A harness with two shoulder pads needs a strap across the chest to stop the pads from sliding outward. Take the wearer's midline as datum, right positive. The pads are 64 mm wide, with their centrelines at +110 and -110 mm. The strap is sewn to the right pad. Its other end goes to the plug of a side-release buckle for 25 mm webbing, whose 3 mm running bar stands at -48 mm on an average wearer.

It must let out by 30 mm for a bigger chest and still leave something to pull. If a back strut swings outward on its stop, the strap sees about 15 N. It is worn over work clothes and washed with the harness. One per unit, 100 a year.

The buckle fixes the width, so this is 25 mm nylon webbing, 1.5 mm thick, cut with sealed ends. At 15 N it carries 0.4 MPa, so strength decides nothing here.

The right end starts at +125 mm, past the pad's middle. The pad's inner edge is at +78 mm, which leaves 47 mm of overlap for the seam. From the start it runs 173 mm to the buckle's bar.

It is threaded round that bar and not sewn, so that the wearer can change its length there. It then doubles back on itself with a 50 mm tail. Letting out 30 mm uses that much of the tail and leaves 20 mm to hold.

CAD program (build123d, mm):

```python
"""Chest strap. z = 0 is its right end, 125 mm right of the wearer's midline; z runs toward the wearer's left, y away from the chest."""

import math
from build123d import *

WEB_T = 1.5
HARNESS_WEB = 25
BUCKLE_BAR = 3
LOOP_R = (BUCKLE_BAR + WEB_T) / 2
CHEST_BUCKLE_BARS = 22
PAD_X = 110
CHEST_BUCKLE_X = -70


def cos(degrees):
    return math.cos(math.radians(degrees))


def tan(degrees):
    return math.tan(math.radians(degrees))


def stride(kind, size, radius=0, skew=0):
    """From the start of one step to its end."""
    if kind == "run":
        return Pos(0, 0, size)
    r = math.copysign(radius, size)
    if kind == "turn":
        return Pos(r, 0, 0) * Rot(0, size, 0) * Pos(-r, 0, 0)
    return Rot(0, -skew, 0) * Pos(r * math.radians(size) * tan(skew), r, 0) * Rot(-size, 0, 0) * Pos(0, -r, 0) * Rot(0, skew, 0)


def walk(steps):
    """From the start of a band to the end of these steps."""
    place = Location()
    for step in steps:
        place *= stride(*step)
    return place


def loop(tail):
    """Webbing round a buckle's bar, and back on itself."""
    return [("roll", 197, LOOP_R), ("run", 8), ("roll", -17, LOOP_R), ("run", tail)]


CHEST_STRAP = [("run", PAD_X + 15 - CHEST_BUCKLE_X - CHEST_BUCKLE_BARS), *loop(50)]
width = HARNESS_WEB
thick = WEB_T
steps = CHEST_STRAP
corners = (0, 0)

half = width / 2
slants = [0, *(half * tan(step[3]) if len(step) > 3 else 0 for step in steps), 0]
with BuildPart() as part:
    for k, (kind, size, *bend) in enumerate(steps):
        place = walk(steps[:k])
        before, slant, after = slants[k : k + 3]
        if kind == "run":
            with BuildSketch(Plane(place * Plane.XZ.location)) as face:
                Polygon((-half, -before), (half, before), (half, size + after), (-half, size - after), align=None)
                if k == 0 and corners[0]:
                    fillet(face.vertices().sort_by(Axis.Y)[:2], corners[0])
                if k == len(steps) - 1 and corners[1]:
                    fillet(face.vertices().sort_by(Axis.Y)[-2:], corners[1])
            extrude(amount=thick / 2, both=True)
        elif slant:
            for share in range(5):
                with BuildSketch(Plane(place * stride(kind, size * share / 4, *bend) * Rot(0, -bend[1], 0))):
                    Rectangle(width / cos(bend[1]), thick)
            loft()
        else:
            r = math.copysign(bend[0], size)
            axis = Axis((r, 0, 0), (0, r, 0)) if kind == "turn" else Axis((0, r, 0), (-r, 0, 0))
            with BuildSketch(Plane(place)):
                Rectangle(width, thick)
            revolve(axis=axis.located(place), revolution_arc=abs(size))

result = part.part
```
